- Covers the end of a 2.4 GHz aerial wire on a child's hand transmitter, and must let the radio signal through.
- Datum: the case's outer face, on the stub's axis; lengths run outward.
- The case's two halves meet on this axis and form a round hole of 7.1 mm. The wall's inner face is 1.8 mm in at the seam. At 4.5 mm from the seam it has curved back to about 2.6 mm in on the front half, and to about 2.05 mm in on the deeper rear half.
- The wire is 0.7 mm thick and ends 12 mm outside the case. It is fed in from inside.
- The stub may stand out 30 mm at most.
- It must not pull out when a child tugs it, and has to go in without a tool while the case is open.
- Yearly need: 100,000.

The stub has to be an insulator and take knocks, so it is ABS, injection moulded. The case closes round it, which gives the fastening for free: a 7 mm neck lies in the 7.1 mm hole, between the 8 mm body outside and a 9 mm flange inside.

The flange's face is 2.8 mm in. At its edge the front half's curved wall lies about 2.6 mm in, so the stub has little play and the flange takes any pull. It bears on the front half alone, as the rear half's wall stays about 0.75 mm off it.

It stands out 20 mm, which covers the 12 mm of wire with room to spare. The blind bore is 3.6 mm wide at its mouth and 3 mm at its end. That is wide enough to feed a soft wire blind, and it tapers for the slide that forms it. The wall is 1.7 mm at the neck. The tip is rounded by 2.4 mm, as it is the part that pokes.

The part in build123d (millimetres):

```python
"""Antenna stub. z = 0 at the case's outside; its neck is trapped in the notch between the shells."""

from build123d import *

STUB_D, STUB_TIP_D, STUB_LENGTH, STUB_STEP = 8, 6.4, 20, 7
STUB_NECK_D, STUB_BORE, STUB_FOOT, STUB_FLANGE_D, STUB_FLANGE_THICK = 7, 3.6, -4.6, 9, 1.8


def outline(points, plane=Plane.XY, corner=0):
    """A polygon on that plane, its corners rounded if asked."""
    with BuildSketch(plane) as sketch:
        with BuildLine():
            Polyline(*points, close=True)
        make_face()
        if corner:
            fillet(sketch.vertices(), corner)
    return sketch.sketch


r, tip, neck, bore, inside = STUB_D / 2, STUB_TIP_D / 2, STUB_NECK_D / 2, STUB_BORE / 2, STUB_FOOT + STUB_FLANGE_THICK
with BuildPart() as stub:
    with BuildSketch(Plane.XZ) as section:
        add(outline([(0, STUB_LENGTH), (tip, STUB_LENGTH), (r - 0.5, STUB_STEP + 0.4), (r - 0.15, STUB_STEP), (r, 0.1), (neck, 0.1), (neck, inside), (STUB_FLANGE_D / 2, inside),
                     (STUB_FLANGE_D / 2, STUB_FOOT), (bore, STUB_FOOT), (bore - 0.3, STUB_LENGTH - 1.8), (0, STUB_LENGTH - 1.8)]))
        fillet(section.vertices().group_by(Axis.Y)[-1].sort_by(Axis.X)[-1], 2.4)
    revolve(axis=Axis.Z)

result = stub.part
```
